A leg brace's knee must stop when it is straight, first softly and then rigidly within about 1 degree, under up to 20 N m. Measured from the knee axis, the thigh part has a flat front face 19 mm ahead, reaching from 12 mm below to 44 mm above, with M4 threads 3 and 16 mm above; the shank part's front face comes level with it when the knee is straight, starts 12.3 mm below the axis and runs to 35 mm below, and extends sideways from 2 mm on one side of the thread line to 13 mm on the other; on that other side, from 5 mm outward, it starts only 8 mm below the axis. The piece also carries a rubber pad, 17 x 11 x 1.5 mm, is exposed to sweat and knocks, and is needed ten times a year.

The stop is a block screwed to the thigh part that reaches down in front of the shank part. It is milled from 6061-T6 and powder-coated.

The block is 18 mm wide, 42 mm high and 8 mm thick, and ends 20 mm below the axis. There 20 N m press with 1,000 N. At the lower screw hole, 23 mm further up, this bends the block with about 180 MPa, against a yield of 276.

A 12 mm high seat, 1.5 mm deep, holds the rubber flush with the back face, so the shank meets it first. Below it a metal land is cut back by 0.3 mm. At 20 mm radius the shank reaches the land after another 0.9 degrees.

Countersinks keep both M4 heads flush in front. The block is symmetrical, so it serves either leg.

CAD program (OpenSCAD, mm):

```openscad
// Extension stop. The shank knuckle meets its rubber buffer, and after 1 degree more the metal land at its tip.
//
// x = 0 is the thread line, y = 0 the thigh part's front face, 19 mm ahead of the knee axis, and z = 0 the height of that axis; -y points ahead, z up.

$fn = 96;

STOP_W = 18;
STOP_T = 8;
STOP_Z = [-20, 22];
STOP_R = 2;
STOP_SCREWS_Z = [3, 16];
BUFFER_Z = [-17, -5];
BUFFER_T = 1.5;
BUFFER_SQUEEZE = 0.3;
SCREW_D = 4;
CLEAR = 4.5;
SINK = 2.24;
eps = 0.01;

module block(xs, ys, zs) {
    translate([xs[0], ys[0], zs[0]])
        cube([xs[1] - xs[0], ys[1] - ys[0], zs[1] - zs[0]]);
}

// Head at z = 0, screw pointing down
module countersink(d, clear, depth) {
    sink_h = d * (SINK - 1) / 2;
    translate([0, 0, -depth - eps])
        cylinder(d = clear, h = depth + 2 * eps);
    translate([0, 0, -sink_h])
        cylinder(r1 = d / 2, r2 = d * SINK / 2 + eps, h = sink_h + eps);
}

module panel(width, height, radius) {
    offset(r = radius)
        square([width - 2 * radius, height - 2 * radius], center = true);
}

difference() {
    rotate([90, 0, 0])
        linear_extrude(STOP_T)
            translate([0, (STOP_Z[0] + STOP_Z[1]) / 2])
                panel(STOP_W, STOP_Z[1] - STOP_Z[0], STOP_R);

    block([-STOP_W, STOP_W], [-BUFFER_SQUEEZE, eps], [STOP_Z[0] - eps, BUFFER_Z[0] + eps]);
    block([-STOP_W, STOP_W], [-BUFFER_T, eps], BUFFER_Z);

    for (z = STOP_SCREWS_Z)
        translate([0, -STOP_T, z])
            rotate([90, 0, 0])
                countersink(SCREW_D, CLEAR, STOP_T);
}
```
